This part is the side wall of a motor screen on a robot's forearm. It joins the back of a flat oval plate and hides the motor's flanks.

x is from the motor's axis toward the elbow, depth from the plate's back.
- Plate: x = −115 to 113, 134 mm high, corner radius 62 mm. Not counted in this is a tab for its screws, 46 mm high, which runs on over the casting to x = 184.
- Motor: 100 mm square.
- The casting behind has an opening 5 mm larger than the plate all round. Its edge slopes, from about 30 mm deep at the elbow end to about 140 mm at the front.
- A 28 mm conduit swings across the front end. Ahead of x = −50, this part may not reach deeper than 87 mm.
- The plate has its own supports, so this part carries only itself and a 50 N push.
- 400 a year; no press tools.

As it carries little, the wall can be thin: 1.52 mm DC01, cut by laser and rolled. About 609 mm long when flat (614 mm round its outer skin once rolled) and 95 mm deep, it weighs 0.7 kg. It is welded to the plate and coated with it.

The outer skin follows the plate's edge, so it enters the casting's opening with 5 mm all round. At the elbow end it reaches some 60 mm into the opening and closes the side. At the front it stands free, and the gap behind it belongs to the conduit.

The conduit also sets the one odd feature. Over the front 73 mm, the band is cut back from 95 to 85 mm deep, with a 6 mm radius in the corner. The rest keeps its full depth.

The strip's two ends meet at the elbow end with a 4 mm gap, so nothing has to fit end to end before welding.

The model, in FreeCAD:

```python
"""Forearm guard band. The motor's axis lies at x = -790, z = 0, and the plate's back at y = -64.96; depth runs toward +y."""

import FreeCAD as App
import Part
from FreeCAD import Vector

THIN = 1.52
THICK = 3.04

FOREARM_GUARD_Y, FOREARM_GUARD_DEEP, FOREARM_GUARD_X, FOREARM_GUARD_H = -68, 98, (-905, -677), 67
BAND_RELIEF = (-832, 20, 6)  # the band's front end is cut back for the conduit: to x, from y, corner radius
FOREARM_FLOOR = 116


def oval(x0, x1, h, r, y0, y1):
    """A block from y0 to y1, h to either side of z = 0, its edges along y rounded."""
    block = Part.makeBox(x1 - x0, y1 - y0, 2 * h, Vector(x0, y0, -h))
    return block.makeFillet(r, [e for e in block.Edges if e.BoundBox.YLength > (y1 - y0) / 2])


def guard_band(y, ends, h, deep):
    """The rolled band that is welded behind a guard's face. All but the forearm's are steadied by a screw from below"""
    front, rear = ends
    y0, y1 = y + THICK, y + deep
    outside = oval(front, rear, h, h - 5, y0, y1)
    inside = oval(front + THIN, rear - THIN, h - THIN, h - 5 - THIN, y0 - 1, y1 + 1)
    # the sheet's ends stop 2 short of the middle at the rear
    gap = Part.makeBox(3 * THIN, y1 - y0 + 2, 4, Vector(rear - 2 * THIN, y0 - 1, -2))
    return outside.cut(inside).cut(gap)


(front, rear), (x, y, r) = FOREARM_GUARD_X, BAND_RELIEF
blank = guard_band(FOREARM_GUARD_Y, FOREARM_GUARD_X, FOREARM_GUARD_H, FOREARM_GUARD_DEEP)

relief = Part.makeBox(
    x - (front - 2 * r), FOREARM_FLOOR - y, 2 * (FOREARM_GUARD_H + 1),
    Vector(front - 2 * r, y, -FOREARM_GUARD_H - 1),
)
corner = [e for e in relief.Edges if abs(e.CenterOfMass.x - x) < 1e-3 and abs(e.CenterOfMass.y - y) < 1e-3]
relief = relief.makeFillet(r, corner)

band = blank.cut(relief).removeSplitter()

result = band
Part.show(result)
```
